- Supports the carrier plate of a small air cylinder that pins cartons from the side of a roller conveyor.
- It stands on the level flange of a side channel, 60 mm wide. Roller tops lie 20 mm below the flange's top.
- The carrier plate, 84 mm wide along the conveyor, lies on top. The cylinder hangs under it, over the rollers, and is 36 mm deep. It must clear them by at least 3 mm.
- Two M8 bolts, 52 mm apart along the conveyor and midway across the flange, pass through plate, support and flange.
- Load: 47 N sideways from the cylinder, and 18 N of weight with the plate, up to 140 mm out from the bolts. That is with the cylinder's rod out and the plate slid 50 mm in along its slots, for narrow cartons.
- Wiped damp. 40 needed a year.

The height comes from the cylinder: 36 − 20 + 3 = 19 mm at least. A 20 mm bar leaves 4 mm over the rollers and needs no machining on its faces.

Flat bar of 50 × 20 mm in 6061 is sawn 84 mm long, the plate's own width, so the plate is borne over its full width. On the 60 mm flange the 50 mm bar leaves 5 mm free on each side. That broad foot matters more than strength: the overhung weight tips it with only 18·0.14 = 2.5 N m, which the two bolts hold easily.

Two 9 mm holes run straight through, 16 mm from each end. They need no thread, as the bolts go on through the flange. The bar is tumbled, then anodised against damp cleaning.

The part in CadQuery (millimetres):

```python
"""Clamp riser, drawn standing on a sawn end: z runs along the conveyor, x across the flange, and y is up in the machine."""

import cadquery as cq

CLEARANCE = {3: 3.4, 4: 4.5, 5: 5.5, 6: 6.6, 8: 9, 10: 11, 12: 13.5}
HOLD_RISER = (50, 20, 84)
HOLD_BOLT_X = 26
SIDES = (-1, 1)

bores = (
    cq.Workplane("XZ", origin=(0, 0, HOLD_RISER[2] / 2))
    .pushPoints([(0, s * HOLD_BOLT_X) for s in SIDES])
    .circle(CLEARANCE[8] / 2)
    .extrude(HOLD_RISER[1], both=True)
)

result = cq.Workplane("XY").box(*HOLD_RISER, centered=(True, True, False)).cut(bores)
```
